Two ears of a small camera yoke need their outer faces closed. One has an open groove, 3.4 mm wide and 1.7 deep, with leads up to 1.3 mm thick, as well as two sunk screw heads. The other shows the ends of two bonded pins. Nothing stands proud of either face.

Seen from the side, with the pitch axis as datum, each face is round at the front with a radius of 9 mm. Behind that it runs back 16 mm high, and it is flat up to 13.5 mm behind the axis, where the yoke's corner begins to curve.

The yoke swings past fixed parts that leave about 1.4 mm beyond the face. The cover carries no load, but must keep out dust and stop the leads from snagging. It comes off only for repair. Each gimbal needs two, so 4,000 a year.

With 1.4 mm of room and no load, a thin sheet is enough: 0.61 mm aluminium, which leaves about 0.8 mm of clearance when the yoke swings. Laser cutting needs no tool and gives the whole outline in one pass; tumbling takes off the burr.

The outline follows the ear 0.2 mm inside its edge, so a cover bonded slightly out of place doesn't overhang. It stops at 13.3 mm behind the axis, where the face is still flat. There are no holes: screws would need threads beside the lead groove, and bonding suits a part that is opened only for repair.

The shape is the same above and below the axis, so one part fits both ears.

CAD program (OpenSCAD, mm):

```openscad
// Yoke cover.

$fn = 96;

YOKE_H = 16;
EAR_R = 9;
YOKE_BACK = 16.5;
YOKE_COVER_T = 0.61;

module ear_outline(back) {
    offset(r = -3) offset(delta = 3) {
        circle(EAR_R);
        translate([0, -YOKE_H / 2]) square([back, YOKE_H]);
    }
}

module cover() {
    linear_extrude(YOKE_COVER_T)
        offset(delta = -0.2) ear_outline(YOKE_BACK - 3);
}

cover();
```
